Two of the four rotors on a 5-inch acrobatic quadcopter need a propeller that turns clockwise seen from above, 20,000 a year. It sits on a flat seat 11.2 mm across, from which a 5 mm shaft rises 14.5 mm; a 7 mm high M5 lock nut with an 11.5 mm flange clamps it from above. Each has to lift 15 N with at most 0.19 N m, at speeds up to 44,100 rpm unloaded on a full battery, and will hit twigs and grass. The nearest rotor, with a propeller of the same size, has its axis 143.6 mm away. One of the two sits at the rear, where the craft's tail comes within 69.5 mm of its axis at the height of the blades.

The tail, 69.5 mm from the rear axis, limits the diameter; 130 mm leaves 4 mm beside it, and 13 mm between the tips of neighbouring propellers. Since the blades can't be longer, three of them give more blade area than two.

Polycarbonate, injection moulded, bends in a strike where a glass-filled plastic would snap. Blades and hub are one piece. The hub is 7 mm high, so the 7 mm nut is fully engaged and 0.5 mm of shaft still shows. Six blind holes from below, 1.7 mm wide and 5 mm deep, thin the hub for even cooling and leave 2 mm of solid plastic under the nut.

Each blade is an aerofoil with a round nose. Measured parallel to the shaft, it thickens from 1.15 mm at the tip to 2.1 mm at 13 mm radius and 3 mm at 8 mm, where it flares into the hub. Behind the nose the section stays at least 1.1 mm thick until 1.3 mm before the trailing edge, so the mould fills, and then closes to 0.3 mm.

The part in FreeCAD (millimetres):

```python
"""Propeller CW."""

import math

import FreeCAD as App
import Part
from FreeCAD import Vector

DRAFT = 1.0
HUB_D, HUB_H, HUB_BORE, BLADES = 13.4, 7, 5.1, 3
BLADE_ROWS = [(4, 4.8, 4.2, -4.8, 2.4, 5.2), (8, 5, 5.4, -4.6, 1.6, 3), (13, 6.3, 6.3, -5.5, 1.1, 2.1), (22, 8, 6.5, -7, 0.8, 1.7), (34, 7.4, 6, -6.2, 1.5, 1.5), (48, 5.8, 5.2, -5, 2.2, 1.35),
              (59, 4.4, 4.5, -4, 2.7, 1.25), (63, 2.8, 4.1, -3.8, 2.8, 1.2), (65, -0.6, 3.4, -3.6, 2.9, 1.15)]
TRAILING_EDGE, CAMBER, THICKEST_AT, NOSE_ANGLES = 0.3, 0.04, 0.25, (0, 22, 45, 68, 90)
WEDGE_L, WEDGE_T = 1.3, 1.1  # the blade keeps polycarbonate's least wall until just before the trailing edge
HUB_CORES, HUB_CORE_AT, HUB_CORE_D, HUB_CORE_H = 6, 4.6, 1.7, 5


def blade_line(row, share, lift=0.0):
    """A point so far above the blade's camber line, at a share of the chord from the leading edge."""
    r, lead, lead_z, trail, trail_z, _ = row
    camber = CAMBER * (lead - trail) * 4 * share * (1 - share)
    return Vector(r, lead + (trail - lead) * share, lead_z + (trail_z - lead_z) * share + camber + lift)


def blade_section(row):
    """An aerofoil: an elliptic nose, a parabolic back, and a wedge that closes it to the trailing edge."""
    _, lead, lead_z, trail, trail_z, thick = row
    chord = math.hypot(lead - trail, lead_z - trail_z)
    shoulder, wall = 1 - WEDGE_L / chord, WEDGE_T * chord / (lead - trail)
    nose = [(THICKEST_AT * (1 - math.cos(math.radians(a))), thick * math.sin(math.radians(a))) for a in NOSE_ANGLES]
    back = [(THICKEST_AT + (shoulder - THICKEST_AT) * k, thick - (thick - wall) * k ** 2) for k in (0.5, 1)]
    form = [*((share, t / 2) for share, t in (nose + back)[::-1]), *((share, -t / 2) for share, t in (nose + back)[1:])]
    points = [blade_line(row, share, lift) for share, lift in form]
    wedge = [points[-1], blade_line(row, 1, -TRAILING_EDGE / 2), blade_line(row, 1, TRAILING_EDGE / 2), points[0]]
    skin = Part.BSplineCurve()
    skin.interpolate(Points=points, Parameters=[math.copysign(math.sqrt(share), -lift) for share, lift in form])
    return Part.Wire([skin.toShape(), *(Part.LineSegment(a, b).toShape() for a, b in zip(wedge, wedge[1:]))])


def hub_cores():
    """The bore, and the lightening holes round it."""
    cores = [Part.makeCone(HUB_BORE / 2 + 0.07, HUB_BORE / 2, HUB_H)]
    for i in range(HUB_CORES):
        angle = math.radians(180 / HUB_CORES + i * 360 / HUB_CORES)
        at = Vector(HUB_CORE_AT * math.cos(angle), HUB_CORE_AT * math.sin(angle), 0)
        cores.append(Part.makeCone(HUB_CORE_D / 2, HUB_CORE_D / 2 - 0.1, HUB_CORE_H, at))
    return cores


def make_propeller_ccw():
    blade = Part.makeLoft([blade_section(row) for row in BLADE_ROWS], True, False, False, 8)
    hub = Part.makeCone(HUB_D / 2, HUB_D / 2 - HUB_H * math.tan(math.radians(DRAFT)), HUB_H)
    blades = [blade.rotated(Vector(0, 0, 0), Vector(0, 0, 1), i * 360 / BLADES) for i in range(BLADES)]
    propeller = hub.multiFuse(blades).removeSplitter()
    return propeller.cut(hub_cores()).removeSplitter()


piece = make_propeller_ccw()

result = piece.mirror(Vector(0, 0, 0), Vector(0, 1, 0))
Part.show(result)
```
